- Houses the hand-turned lift under a wafer chuck. 30 a year; wiped with isopropanol.
- Datum: lift axis and stage plate's top, z 0; angles count from the right, 90° is rear.
- Stage plate, 15 thick: hole Ø56, and in front a slot for lift screw and nut, 14 wide, to 40 from the axis; M5 screws from below, radius 36, at 90°, 210°, 330°.
- Guide bush: Ø40, z −11 to 30. The lift's column, Ø30, slides in it and passes out below.
- Gear: drum Ø45.95, z 31 to 36; teeth Ø51.8, to z 40.8. Retainer Ø81.9, z 41 to 44, M3 screws at radius 36, 45° from the axes.
- Lift screw, 31.5 in front: pinion Ø14 beside the gear; bush Ø10, z 30 to 34.5. Its nut, 12 wide, reaches 38 forward and rises to z 29.5.
- Radial: M8 key at 90°, z 25; M10 × 1 catch at 140°, z 21, its 13 mm hexagon seated at radius 33; M8 gear lock at 165°, z 33.5.
- Load: 130 N down, 76 from the axis.

Bush, gear and retainer share one axis, so this is a turned part: 6061-T6, bored in steps of Ø40, Ø46, Ø54 and Ø82, then milled for the lift screw beside them. Black anodising stands the wiping.

A spigot, 13 mm long, centres it in the stage plate with 0.15 mm of play. It also lets the guide bush start 11 mm below the plate's top, so the guide gets longer without raising the wafer.

The body is Ø87. In front, a 14 mm wide way for the nut reaches 40 mm from the axis and leaves a 3.5 mm wall. The foot spreads to Ø108: a hand's 130 N then tips it with 130 × (76 − 54) = 2.9 N m, against 4.2 N m over the bare body's edge.

The M5 threads open downward, so no screw head shows on top. The catch sits in a Ø20 counterbore, wide enough for a 13 mm socket. Key, catch and gear lock all enter behind the middle, clear of the lift screw in front.

The part in build123d (millimetres):

```python
"""Pedestal."""

import math
from build123d import *

PITCH = {2: 0.4, 2.5: 0.45, 3: 0.5, 4: 0.7, 5: 0.8, 6: 1, 8: 1.25}
DRILL_POINT = 0.3  # height of a 118 degree point, times the diameter
EDGE, BEVEL = 0.4, 1  # broken edges, and chamfers that show
FOOT_H = 3
POST_DROP = 5
BASE_H = 60
SKIRT_Z = FOOT_H + POST_DROP
DECK = SKIRT_Z + BASE_H
PLATE_T = 15
PAD_H = 2
PLATE_Z = DECK + PAD_H
PLATE_TOP = PLATE_Z + PLATE_T
PEDESTAL_D, PEDESTAL_H, PEDESTAL_FLANGE, PEDESTAL_FLANGE_T, PEDESTAL_BLEND = 87, 44, 108, 6.5, 1
SPIGOT_D = 56
SPIGOT_PLAY = 0.15
SPIGOT_L = 13
PEDESTAL_SCREW_R = 36
CORNERS, THIRDS = (45, 135, 225, 315), (90, 210, 330)
COLUMN_D = 30
BUSH_D = 40
BUSH_LIP = 2
KEY_Z = 110
KEY_M = 8
KEYWAY_DEEP = 4.5
KEY_L = 32
KEY_HEAD = (11.5, 3.5)
KEY_TIP = COLUMN_D / 2 - KEYWAY_DEEP + 0.5
KEY_Y = KEY_TIP + KEY_L
KEY_SINK = KEY_HEAD[0] + 0.5, PEDESTAL_D / 2 - KEY_Y + KEY_HEAD[1]
CATCH_Z = 106
CATCH_TURN = 140
CATCH_SPOT = 20
CATCH_M = 10
CATCH_THREAD = 17
CATCH_TRAVEL = 5
CATCH_SEAT = KEY_TIP + CATCH_TRAVEL + CATCH_THREAD
BINDER_TURN = 165
MODULE = 0.7
GEAR_TEETH = 72
PINION_TEETH = 18
TEETH_T = 4.8
GEAR_DRUM = 46
GEAR_DRUM_L = 5
GEAR_ROOM = 54
LEAD_M = 8
PINION_ROOM = 16
LEAD_Y = -MODULE * (GEAR_TEETH + PINION_TEETH) / 2
THRUST_WASHER = (LEAD_M, 14, 0.5)
LEAD_BUSH_D = 10
LEAD_BUSH_L = 5.5
LEAD_WALL = 1
NUT_WAY = 14
NUT_WAY_END = 33
RETAINER_D, RETAINER_T, GEAR_PLAY = 82, 3, 0.2
RETAINER_Z = PLATE_TOP + PEDESTAL_H - RETAINER_T
TEETH_Z = RETAINER_Z - GEAR_PLAY - TEETH_T
GEAR_Z, GEAR_FLOOR = TEETH_Z - GEAR_DRUM_L, TEETH_Z - THRUST_WASHER[2] - LEAD_WALL
NUT_ROOF, BINDER_Z = GEAR_FLOOR + LEAD_WALL - LEAD_BUSH_L, GEAR_Z + GEAR_DRUM_L / 2
DOWN = (Align.CENTER, Align.CENTER, Align.MAX)
TOP = Rot(0, 0, 0)
UNDER = Rot(180, 0, 0)
RIGHT = Rot(0, 90, 0)


def level(points, z, way=TOP):
    """Places at the points (x, y) on the level z."""
    return [Pos(x, y, z) * way for x, y in points]


def circle(radius, angles):
    return [(radius * math.cos(math.radians(a)), radius * math.sin(math.radians(a))) for a in angles]


def radial(radius, angles, z):
    """Places round the z axis that look outward."""
    return [Rot(0, 0, a) * Pos(radius, 0, z) * RIGHT for a in angles]


SIDE_HOLES = (90, KEY_Z), (CATCH_TURN, CATCH_Z), (BINDER_TURN, BINDER_Z)
KEY_HOLE, CATCH_HOLE, BINDER_THREAD = (radial(PEDESTAL_D / 2, [turn], z - PLATE_TOP)[0] for turn, z in SIDE_HOLES)
PEDESTAL_SCREWS, RETAINER_SCREWS = circle(PEDESTAL_SCREW_R, THIRDS), circle(PEDESTAL_SCREW_R, CORNERS)
PEDESTAL_THREADS = [(level(PEDESTAL_SCREWS, 0, UNDER), 5, 12), (level(RETAINER_SCREWS, PEDESTAL_H - RETAINER_T), 3, 7)]


def outline(*points):
    """Half section of a turned piece through the points (diameter, z)."""
    with BuildSketch(Plane.XZ) as section:
        with BuildLine():
            Polyline(*[(d / 2, z) for d, z in points], close=True)
        make_face()
    return section.sketch


def steps(start, *stages, bore=0):
    """Half section of a stepped round that begins at z = start; a stage is (diameter, z of its end)."""
    points = [(bore, start)]
    for d, end in stages:
        points += [(d, points[-1][1]), (d, end)]
    return outline(*points, (bore, points[-1][1]))


def rims(part, *which):
    """The circular edges (diameter, z) about the z axis."""
    circles = part.edges().filter_by(GeomType.CIRCLE)
    return [e for e in circles for d, z in which if abs(2 * e.radius - d) < 0.001 and (e.arc_center - Vector(0, 0, z)).length < 0.001]


def bore(d, depth):
    Cylinder(d / 2, depth, align=DOWN, mode=Mode.SUBTRACT)


def drill(d, depth):
    point = Solid.make_cone(d / 2, 0, DRILL_POINT * d, Plane((0, 0, -depth), z_dir=(0, 0, -1)))
    add(Solid.make_cylinder(d / 2, depth, Plane((0, 0, 0), z_dir=(0, 0, -1))).fuse(point), mode=Mode.SUBTRACT)


def tap(m, depth):
    """Blind thread; the core hole goes two pitches further."""
    bore(m, depth)
    drill(m - PITCH[m], depth + 2 * PITCH[m])


def tap_all(threads):
    for places, m, depth in threads:
        with Locations(places):
            tap(m, depth)


def nut_way():
    """The lift's nut rises in it, in front of the column."""
    with BuildSketch() as slot, Locations((0, -NUT_WAY_END / 2)):
        SlotCenterToCenter(NUT_WAY_END, NUT_WAY, rotation=90)
    return slot.sketch


seat, floor, top = (z - PLATE_TOP for z in (GEAR_Z, GEAR_FLOOR, RETAINER_Z))
with BuildPart() as pedestal:
    revolve(steps(-SPIGOT_L, (SPIGOT_D - SPIGOT_PLAY, 0), (PEDESTAL_FLANGE, PEDESTAL_FLANGE_T), (PEDESTAL_D, PEDESTAL_H)))
    room = steps(-SPIGOT_L, (COLUMN_D + 2, BUSH_LIP - SPIGOT_L), (BUSH_D, seat), (GEAR_DRUM, floor), (GEAR_ROOM, top), (RETAINER_D, PEDESTAL_H))
    revolve(room, mode=Mode.SUBTRACT)
    chamfer(rims(pedestal, (SPIGOT_D - SPIGOT_PLAY, -SPIGOT_L), (PEDESTAL_D, PEDESTAL_H), (BUSH_D, seat)), EDGE)
    chamfer(rims(pedestal, (PEDESTAL_FLANGE, PEDESTAL_FLANGE_T)), BEVEL)
    fillet(rims(pedestal, (PEDESTAL_D, PEDESTAL_FLANGE_T)), PEDESTAL_BLEND)
    tap_all(PEDESTAL_THREADS)
    # Room for the lift screw and its nut
    extrude(Pos(0, 0, -SPIGOT_L) * nut_way(), NUT_ROOF - PLATE_TOP + SPIGOT_L, mode=Mode.SUBTRACT)
    with Locations((0, LEAD_Y, top)):
        bore(PINION_ROOM, top - floor)
        bore(LEAD_BUSH_D, RETAINER_Z - NUT_ROOF)
    # Threads for key, height lock and catch; the catch's counterbore takes a 13 mm socket
    with Locations(KEY_HOLE):
        bore(*KEY_SINK)
    with Locations(KEY_HOLE, BINDER_THREAD):
        bore(KEY_M, PEDESTAL_D / 2)
    with Locations(CATCH_HOLE):
        bore(CATCH_SPOT, PEDESTAL_D / 2 - CATCH_SEAT)
        bore(CATCH_M, PEDESTAL_D / 2)

result = pedestal.part
```
